On the cap of a socket tower, a folding half-ring handle in satin chrome needs a fixed counterpart on the right, so that the two read as one ring. From the column's axis and the cap's deck, the handle spans 42.5 to 45.5 mm in radius and 0.2 to 9.5 mm in height, and its ends are rounded at 4.65 mm about a line 5 mm left of the axis. Two 2.9 mm screws with heads 2.4 mm high can hold the counterpart, at 28.3 mm right and 19.3 ahead and at 27 right and 19 behind, on bosses 2.85 mm high, reached through gaps 7.5 mm wide in the hub's wall; a disc closes the hub 8.1 mm above the deck. It carries no pull, only wiping hands, and 50,000 are made a year.

Finish and edges must match the handle's, which points to the same die-cast zinc and satin chrome.

The arc repeats the 3 mm by 9.3 mm section and the round ends, which leaves a 0.7 mm gap to the handle on each side. Since it takes no pull, its lower half is cored from below to a wall of about 1.5 mm, which saves zinc where nobody sees it.

Two ears, 6.5 mm wide and 2 mm thick, run inward through the hub's gaps to the screws. They lie just under the parting plane at mid height, so the die needs no slide. Their tops are 4.85 mm above the deck, which puts the screw heads at 7.25 mm, 0.85 mm below the disc.

The model, in CadQuery:

```python
"""Trim arc."""

from math import radians, tan
import cadquery as cq

CLEAR = 3.3
PORTS = [(side * x, y) for side in (1, -1) for x, y in ((28.3, -19.3), (27, 19))]
ARC_D, ARC_T, ARC_H, PIVOT_X = 91, 3, 9.3, 5
EAR_W = 6.5
EAR_T = 2
TRIM_WALL = 1.5


def arc():
    """A half ring at -x with round ends, about its parting plane."""
    outer, inner, half = ARC_D / 2, ARC_D / 2 - ARC_T, ARC_H / 2
    section = (
        cq.Sketch()
        .polygon([
            (inner, 0), (inner + 0.2, -half), (outer - 0.12, -half),
            (outer, 0), (outer - 0.12, half), (inner + 0.2, half), (inner, 0),
        ])
        .vertices(">Y or <Y")
        .fillet(0.5)
    )
    ring = cq.Workplane("XZ").placeSketch(section).revolve(360, (0, 0, 0), (0, 1, 0))
    ends = (
        cq.Workplane("XZ")
        .moveTo(-PIVOT_X, half)
        .threePointArc((-PIVOT_X + half, 0), (-PIVOT_X, -half))
        .hLine(-outer)
        .vLine(ARC_H)
        .close()
        .extrude(ARC_D, both=True)
    )
    return ring.intersect(ends)


trim = arc().rotate((0, 0, 0), (0, 0, 1), 180)

# cored from below
core_r = ARC_D / 2 - TRIM_WALL - 0.2
core = (
    cq.Workplane("XZ")
    .polyline([(0, 0), (-core_r, 0), (-core_r - ARC_H * tan(radians(2)), -ARC_H), (0, -ARC_H)])
    .close()
    .revolve(360, (0, 0, 0), (0, 1, 0))
)
trim = trim.cut(core)

# ears
disc = cq.Workplane("XY").circle(ARC_D / 2 - 1).extrude(-EAR_T)
for x, y in PORTS[:2]:
    ear = (
        cq.Workplane(cq.Plane(origin=(x, y, 0), xDir=(x, y, 0), normal=(0, 0, 1)))
        .pushPoints([(15 / 2, 0)])
        .slot2D(15 + EAR_W, EAR_W)
        .moveTo(0, 0)
        .circle(CLEAR / 2)
        .extrude(-EAR_T)
        .intersect(disc)
    )
    trim = trim.union(ear)

result = trim
```
